Housing of a small sprue gripper on a fast robot arm, so grams count. Air drives two pistons apart; they swing two fingers shut. Distances run forward from the rear face; ± is off the centre line.

- Held by a 10 mm clamp, 12 deep, behind the rear face, or M4 screws at 4 (±8.5) and 23 (0).
- Pistons, 11.85 mm, slide sideways at 13. Their seals suit a 12 mm bore, measure 12.4 free and work out to ±8.
- Oil-free air, 6 bar; M5 fitting behind or on a broad face.
- Fingers 6 thick swing 17.5° on pressed 2.5 m6 × 14 pins at 27.4 (±9.5), hub radius 3. Stops: side faces at ±9.3 (open); flats 3.25 from the pivots, 66° to the width (closed).
- A 4.7 mm spring lies across at 35.9, bowing rearward; retain it.
- M2.5 sensor screw in one side at 24.3.
- 1,200 a year.

One block carries the clamp, the cylinder and the pivots, so it is milled from 6061-T6 bar with the shank turned on it, then anodised for the pistons to run on. At 15 mm thick it keeps 1.5 mm above and below the 12 mm bore, where 6 bar causes only 0.6 × 6 / 1.5 = 2.4 MPa.

A 6.2 mm slot takes the fingers and leaves 4.4 mm cheeks, with pin holes of 2.48 mm for the press fit. The web left between the fingers forms both stops. The nose runs on to 41 mm, so its cheeks cover the spring.

The slot breaks into the bore and would cut a seal on its way in. A 12.6 mm mouth, reliefs along the slot's edges and 20° ramps fold the lip in; beyond ±8.5 mm no seal works.

Both M5 ports meet one 2 mm passage. The sensor thread lies low in one cheek, with 0.6 mm of wall to the pin.

The model, in CadQuery:

```python
"""Body: origin on the shank's axis in the rear face, nose toward -y, so y coordinates forward of that face are negative."""

from math import acos, cos, degrees, radians, sin, tan
import cadquery as cq

body_length, body_width, body_thickness = 41, 25, 15
corner_radius = 4
taper_start, taper_angle = 26.5, 16
step_depth, step_foot, step_radius, step_edge_radius = 2.5, 34, 3, 1
edge_break = 0.2
shank_d, shank_length, shank_chamfer = 10 - 0.03, 12, 0.3  # 10 h9 once anodised, for 10 mm gripper clamps
shank_root_radius = 0.5
mount_d, mount_mouth = 4.3, 4.6  # clearance for M4 screws
mount_pitch, mount_rear, mount_middle = 17, 4, 23
bore_d, bore_y = 12, -13
lead_depth, lead_angle = 0.3, 15  # the bore's mouth is wider than the seal's free lip
slot_width = 6.2
web_half_width, web_front, web_corner_radius, web_knee_radius = 9.3, 31.5, 0.5, 2.5
flank_distance, flank_angle = 3.25, 66  # the web's flank, from the pivot
relief_span, relief_radius, ramp_angle = 60, 3, 20  # keeps the seal's lip off the slot's edges on its way in
pivot_x, pivot_y, pivot_mouth = 9.5, -27.4, 2.7
spot_d, spot_depth = 3.6, 0.2  # the press punch bottoms here, and so sets the pin's depth
side_y = -24.3
side_height, side_thread, side_pitch, side_mouth = 2.2, 2.5, 0.45, 2.8
side_tap_depth, side_drill_depth = 5.5, 6.5
port_thread, port_pitch, port_mouth = 5, 0.8, 5.2
end_tap_depth, end_drill_depth = 6, 7.5
spare_tap_depth, spare_drill_depth = 6.4, 7.6
passage_d = 2
drill_point = 140  # floor of the blind holes
pin_d = 2.5
pivot_d = pin_d - 0.02
half_width, half_thickness = body_width / 2, body_thickness / 2
step_angle = degrees(acos(1 - step_depth / (step_radius + step_edge_radius)))
step_crest = step_foot - (step_radius + step_edge_radius) * sin(radians(step_angle))
mount_holes = [(-mount_pitch / 2, -mount_rear), (mount_pitch / 2, -mount_rear), (0, -mount_middle)]
pivots = [(pivot_x, pivot_y), (-pivot_x, pivot_y)]
side_z = side_height - half_thickness
bore_mouth = bore_d + 2 * lead_depth


def polar(length, angle, start=(0, 0)):
    return start[0] + length * cos(radians(angle)), start[1] + length * sin(radians(angle))


def turned(point, angle):
    return polar(point[1], angle + 90, polar(point[0], angle))


def crossing(p, p_angle, q, q_angle):
    """Where the line through p meets the line through q."""
    across = turned((q[0] - p[0], q[1] - p[1]), -q_angle)[1]
    return polar(across / sin(radians(p_angle - q_angle)), p_angle, p)


def mirrored(corners):
    """A right half, from front to rear, and its left half."""
    return corners + [(-x, y, r) for x, y, r in reversed(corners)]


nose_half_width = half_width - (body_length - taper_start) * tan(radians(taper_angle))
body_corners = mirrored([(nose_half_width, -body_length, corner_radius), (half_width, -taper_start, 0), (half_width, 0, corner_radius)])
flank_point = polar(flank_distance, flank_angle + 90, pivots[0])
web_nose = crossing(flank_point, flank_angle, (0, -web_front), 0)
web_knee = crossing(flank_point, flank_angle, (web_half_width, 0), 90)
web_corners = mirrored([(*web_nose, web_corner_radius), (*web_knee, web_knee_radius), (web_half_width, bore_y, 0)])
ramp_length = lead_depth / tan(radians(ramp_angle))


def plate(corners, thickness):
    """A plate, centred on z = 0, whose corners each have their own radius."""
    solid = (
        cq.Workplane("XY", origin=(0, 0, -thickness / 2))
        .polyline([(x, y) for x, y, _ in corners])
        .close()
        .extrude(thickness)
    )
    for x, y, radius in corners:
        if radius:
            solid = solid.edges("|Z").edges(cq.selectors.NearestToPointSelector((x, y, 0))).fillet(radius)
    return solid


def tapped_hole(thread, pitch, tap_depth, drill_depth, mouth):
    """What drill, countersink and tap take out, from z = 0 downward."""
    core = (thread - pitch) / 2
    point = core / tan(radians(drill_point / 2))
    return (
        cq.Workplane("XZ")
        .polyline([(0, 0), (0, -drill_depth - point), (core, -drill_depth), (core, -tap_depth), (thread / 2, -tap_depth),
                   (thread / 2, (thread - mouth) / 2), (mouth / 2, 0)])
        .close()
        .revolve(360, (0, 0), (0, 1))
    )


side_hole = tapped_hole(side_thread, side_pitch, side_tap_depth, side_drill_depth, side_mouth)
end_port = tapped_hole(port_thread, port_pitch, end_tap_depth, end_drill_depth, port_mouth)
spare_port = tapped_hole(port_thread, port_pitch, spare_tap_depth, spare_drill_depth, port_mouth)
body = plate(body_corners, body_thickness)

# Nose: both faces step down through a concave radius with a rounded edge
foot, crest = (-step_foot, half_thickness - step_depth), (-step_crest, half_thickness)
foot_center = (foot[0], foot[1] + step_radius)
crest_center = (crest[0], crest[1] - step_edge_radius)
blend = polar(step_radius, step_angle - 90, foot_center)
step = (
    cq.Workplane("YZ", origin=(-body_width, 0, 0))
    .moveTo(*crest)
    .lineTo(crest[0], body_thickness)
    .lineTo(-body_length, body_thickness)
    .lineTo(-body_length, foot[1])
    .lineTo(*foot)
    .threePointArc(polar(step_radius, step_angle / 2 - 90, foot_center), blend)
    .threePointArc(polar(step_edge_radius, step_angle / 2 + 90, crest_center), crest)
    .close()
    .extrude(2 * body_width)
)
body = body.cut(step).cut(step.mirror("XY"))
body = (
    body.faces()
    .filter(lambda face: abs(face.Center().z) < 0.01)
    .edges()
    .filter(lambda edge: abs(edge.Center().z) > 1)
    .chamfer(edge_break)
)

# Shank
radius = shank_d / 2
shank = (
    cq.Workplane("XY")
    .polyline([(0, 0), (0, shank_length), (radius - shank_chamfer, shank_length), (radius, shank_length - shank_chamfer), (radius, 0)])
    .close()
    .revolve(360, (0, 0), (0, 1))
)
body = body.union(shank).edges(cq.selectors.NearestToPointSelector((0, 0, 0))).fillet(shank_root_radius)

# Jaw slot round the web; it runs out in the bore
slot = (
    cq.Workplane("XY")
    .box(2 * body_width, body_length, slot_width, centered=(True, False, True))
    .translate((0, bore_y - body_length, 0))
    .cut(plate(web_corners, slot_width))
)
body = body.cut(slot)

# Cylinder bore, with a lead-in for the seals at both ends
for side in (1, -1):
    flank = cq.Plane((side * half_width, bore_y, 0), (0, 1, 0), (side, 0, 0))
    body = body.copyWorkplane(cq.Workplane(flank)).cskHole(bore_d, bore_mouth, 2 * lead_angle, half_width)

# A relief as wide as the mouth runs along both edges of each slot, and ends in a ramp in the web
outer, middle, inner = bore_mouth / 2, bore_mouth / 2 - relief_radius, bore_mouth / 2 - 2 * relief_radius
half_span = relief_span / 2
relief = (
    cq.Sketch()
    .arc(polar(outer, -half_span), (outer, 0.0), polar(outer, half_span))
    .arc(polar(outer, half_span), polar(relief_radius, half_span + 90, polar(middle, half_span)), polar(inner, half_span))
    .arc(polar(inner, half_span), (inner, 0.0), polar(inner, -half_span))
    .arc(polar(inner, -half_span), polar(relief_radius, -half_span - 90, polar(middle, -half_span)), polar(outer, -half_span))
    .assemble()
)
for side in (1, -1):
    origin = (side * web_half_width, bore_y, 0)
    outward = cq.Workplane(cq.Plane(origin, (0, -1, 0), (side, 0, 0)))
    inward = cq.Workplane(cq.Plane(origin, (0, -1, 0), (-side, 0, 0)))
    body = body.cut(outward.placeSketch(relief).extrude(half_width))
    body = body.cut(inward.placeSketch(relief).extrude(2 * ramp_length, taper=ramp_angle))

# Spot faces round the pins, on the top
body = (
    body.copyWorkplane(cq.Workplane("XY", origin=(0, 0, half_thickness)))
    .pushPoints(pivots)
    .hole(spot_d, spot_depth)
)

# Mounting holes and pivot holes, chamfered at both ends
for side, sunk in ((1, spot_depth), (-1, 0)):
    face = cq.Plane((0, 0, side * half_thickness), (side, 0, 0), (0, 0, side))
    sunk_face = cq.Plane((0, 0, side * (half_thickness - sunk)), (side, 0, 0), (0, 0, side))
    body = (
        body.copyWorkplane(cq.Workplane(face))
        .pushPoints(mount_holes)
        .cskHole(mount_d, mount_mouth, 90, half_thickness)
    )
    body = (
        body.copyWorkplane(cq.Workplane(sunk_face))
        .pushPoints(pivots)
        .cskHole(pivot_d, pivot_mouth, 90, half_thickness)
    )

# Side thread in the lower cheek
body = body.cut(side_hole.rotate((0, 0, 0), (0, 1, 0), 90).translate((half_width, side_y, side_z)))

# Ports and the passage to the middle of the bore
body = body.cut(end_port.rotate((0, 0, 0), (1, 0, 0), -90).translate((0, shank_length, 0)))
shank_end = cq.Plane((0, shank_length, 0), (1, 0, 0), (0, 1, 0))
body = body.copyWorkplane(cq.Workplane(shank_end)).hole(passage_d, shank_length - bore_y)
body = body.cut(spare_port.rotate((0, 0, 0), (1, 0, 0), 180).translate((0, -mount_rear, -half_thickness)))

result = body
```
